- Grille and cover over a voice speaker in the flat top of a service robot.
- Datum: the speaker's centre, on the deck's surface; y toward the screen.
- Speaker: 50 mm, under a 44 mm hole in the deck.
- A thin waterproof membrane, 70 × 66 mm and 0.15 mm thick, lies over the hole and must not be poked.
- Ahead, the screen's back crosses the deck 81 mm from the speaker and leans over it by 16°. The deck there is 191.2 mm wide.
- Behind, the foot of a mist head begins at 91 mm.
- Wiped daily with wet cloths and disinfectant; hands press on it.
- 200 a year, in the deck's colour.

A flat cover with many small holes is quick work for a CNC router, so this is 2.5 mm ABS sheet, drilled, cut out and painted, then glued down round the membrane. It must not be laser-cut: ABS melts round the holes and gives off hydrogen cyanide.

The grille has 15 × 14 holes of 2 mm on a 4 mm pitch. They leave about a fifth of the area open over the speaker. The holes are too small for a finger, which protects the membrane from all but a sharp point, and 2 mm of plastic between them keeps the grille stiff under a hand. The pattern covers 58 × 54 mm, more than the 44 mm opening, so the grille bears a shift of 5 mm. The plate must still be placed with care, as the gap at its front edge is far smaller.

The front edge stops 80 mm from the speaker. The screen's back leans toward the plate, so the top edge comes closest, and there it keeps 0.3 mm. The plate is 190 mm wide at the screen and narrows to 166 mm at the rear, where it ends 54 mm behind the speaker with 12 mm corners. At the screen each front corner stays 0.6 mm inside the deck's edge. At 192 mm it would overhang by 0.4 mm and could catch the cloth.

The part in build123d (millimetres):

```python
"""Speaker plate. The origin is on the robot's upright axis, level with the plate's underside; the speaker's centre is at y = 68.

DECK_TOP and the screen's plane are given in heights above the ground."""

import math
from build123d import *

LEFT = (-1, 0, 0)


def polar(r, angle):
    return r * math.cos(math.radians(angle)), r * math.sin(math.radians(angle))


DRAFT = 1
DECK_TOP = 1185
SPEAKER_PLATE_NOSE = 95  # half the width at the screen, where half the deck is 95.6
GRILLE_Y, GRILLE_PITCH, GRILLE_HOLE, GRILLE_COUNT, SPEAKER_PLATE_Y, SPEAKER_PLATE_HALF = 68, 4, 2, (15, 14), 14, 83
SCREEN_LEAN = 16
HUMP_T = 29
SCREEN = Plane((0, 190, 1148), LEFT, (0, *polar(1, SCREEN_LEAN)))
FACET = SCREEN.offset(-HUMP_T)


def lean(height, angle=DRAFT):
    return height * math.tan(math.radians(angle))


nose = FACET.origin.Y - lean(DECK_TOP + 2.5 - FACET.origin.Z, SCREEN_LEAN) - 0.3
with BuildPart() as plate:
    with BuildSketch() as plan:
        Polygon((-SPEAKER_PLATE_HALF, SPEAKER_PLATE_Y), (SPEAKER_PLATE_HALF, SPEAKER_PLATE_Y), (SPEAKER_PLATE_NOSE, nose), (-SPEAKER_PLATE_NOSE, nose), align=None)
        fillet(plan.vertices().group_by(Axis.Y)[0], 12)
        with Locations((0, GRILLE_Y)), GridLocations(GRILLE_PITCH, GRILLE_PITCH, *GRILLE_COUNT):
            Circle(GRILLE_HOLE / 2, mode=Mode.SUBTRACT)
    extrude(amount=2.5)

result = plate.part
```
